Two driven wheels on a toy cat each need a rim, 200,000 a year in all. Take z outward along the axle from the rim's inner edge; the leg's wall is only 0.6 mm behind it. The shaft's end is 6 mm round with two flats 4.5 mm apart, and reaches z = 7.9; at z = 0 the shaft has a shoulder, 6.4 mm across, that the rim bears on. A soft tread, 48 mm outside and 40.6 mm inside, covers z = 4 to 17; it has six notches in its bore, 1.8 mm wide, up to z = 7. A domed cap enters the rim with a 36.9 mm spigot from z = 14. Its edge, 43.3 mm across, lies over the tread's end at z = 17, and its central screw presses its post, 8.4 mm across, on the hub at z = 8. The wheel passes 45 mN·m at most on indoor floors, and a child can push it with 30 N.

The tread must neither creep round nor walk off. Six keys, 1.6 mm wide and 0.7 mm high, engage its notches, and 45 mN·m at 20.3 mm radius is only 2.2 N between them. A shoulder, 47.4 mm across, stops the tread on the leg's side, and the cap's edge stops it on the other. The shoulder stays under the tread's 48 mm, so it doesn't touch the floor.

The rim is a cup moulded in ABS, with a 1.7 mm web on the inner side and a wall of 1.5 to 1.9 mm under the tread. Its open side takes the cap's spigot. A solid shoulder for the tread would be a ring 4 mm thick, over twice the walls beside it: it would sink or hold voids, and take about five times as long to cool. So it is cored from the inner face with a ring groove 1.2 mm wide and 2.3 mm deep, 40.4 mm across on its inner side, which leaves walls of about 1.7 mm. The groove narrows slightly toward its floor, for the mould. Six ribs, 1 mm thick, join hub and wall and stiffen the web against the 30 N.

The hub is 9.5 mm across and ends at z = 8, just past the shaft, so the cap's screw clamps the rim against the shaft's shoulder, and the cap's post doesn't stop on the shaft's end. Its bore follows the flats with 0.06 mm of play for the first 3 mm, then widens slightly for the mould.

The part in CadQuery (millimetres):

```python
"""Front rim."""

import math
import cadquery as cq

WHEEL_R = 24
TREAD = (4, 17)
TREAD_SEAT_R = 20.3
RIM_HUB = 8
FLATS = (6, 4.5)


def flatted(plane, d, across):
    """A round with two flats, which face y."""
    r, y = d / 2, across / 2
    x = math.sqrt(r * r - y * y)
    return (
        plane.moveTo(x, -y)
        .threePointArc((r, 0), (x, y))
        .lineTo(-x, y)
        .threePointArc((-r, 0), (-x, -y))
        .close()
    )


RIM_BORE_R, RIM_TOP, TREAD_KEYS = TREAD_SEAT_R - 1.6, TREAD[1] - 0.1, 6
CORING_R, CORING_DEEP, CORING_LEAN = (20.2, 21.4), 2.3, 0.04  # the ring groove that cores the tread's shoulder; each side leans in for the mould


def tread_keys(wide, z0, z1):
    x0, x1 = TREAD_SEAT_R - 0.6, TREAD_SEAT_R + wide / 2
    return (
        cq.Workplane("XY", origin=(0, 0, z0))
        .polarArray((x0 + x1) / 2, 0, 360, TREAD_KEYS)
        .box(x1 - x0, wide, z1 - z0, centered=(True, True, False))
    )


def spokes(x0, x1, wide, z0, z1, draft):
    """Six ribs between hub and rim; x0, x1 and wide are their sizes at the top, z1."""
    grow = (z1 - z0) * math.tan(math.radians(draft))
    return (
        cq.Workplane("XY", origin=(0, 0, z0))
        .polarArray((x0 + x1) / 2, 0, 360, 6)
        .rect(x1 - x0 + 2 * grow, wide + 2 * grow)
        .extrude(z1 - z0, taper=draft)
    )


def rim(hub_d):
    return (
        cq.Workplane("XZ")
        .polyline([
            (0, 0), (CORING_R[0], 0), (CORING_R[0] + CORING_LEAN, CORING_DEEP),
            (CORING_R[1] - CORING_LEAN, CORING_DEEP), (CORING_R[1], 0),
            (WHEEL_R - 1.9, 0), (WHEEL_R - 1.1, 0.6), (WHEEL_R - 0.3, TREAD[0]),
            (TREAD_SEAT_R + 0.1, TREAD[0]), (TREAD_SEAT_R - 0.07, RIM_TOP - 0.4), (TREAD_SEAT_R - 0.4, RIM_TOP),
            (RIM_BORE_R + 0.3, RIM_TOP), (RIM_BORE_R, RIM_TOP - 0.3), (RIM_BORE_R - 0.2, 1.7),
            (hub_d / 2 + 0.1, 1.7), (hub_d / 2, RIM_HUB), (0, RIM_HUB),
        ])
        .close()
        .revolve(360, (0, 0), (0, 1))
        .union(tread_keys(1.6, TREAD[0] - 0.5, TREAD[0] + 2.8))
        .union(spokes(hub_d / 2 - 0.3, RIM_BORE_R + 0.3, 1, 1.5, 4.5, 1))
    )


d, across = FLATS[0] + 0.06, FLATS[1] + 0.06
bore = flatted(cq.Workplane("XY", origin=(0, 0, -1)), d, across).extrude(4)
flare = flatted(cq.Workplane("XY", origin=(0, 0, 3)), d, across).workplane(offset=RIM_HUB + 1 - 3)
flare = flatted(flare, d + 0.15, across + 0.15).loft(ruled=True)

result = rim(9.5).cut(bore).cut(flare)
```
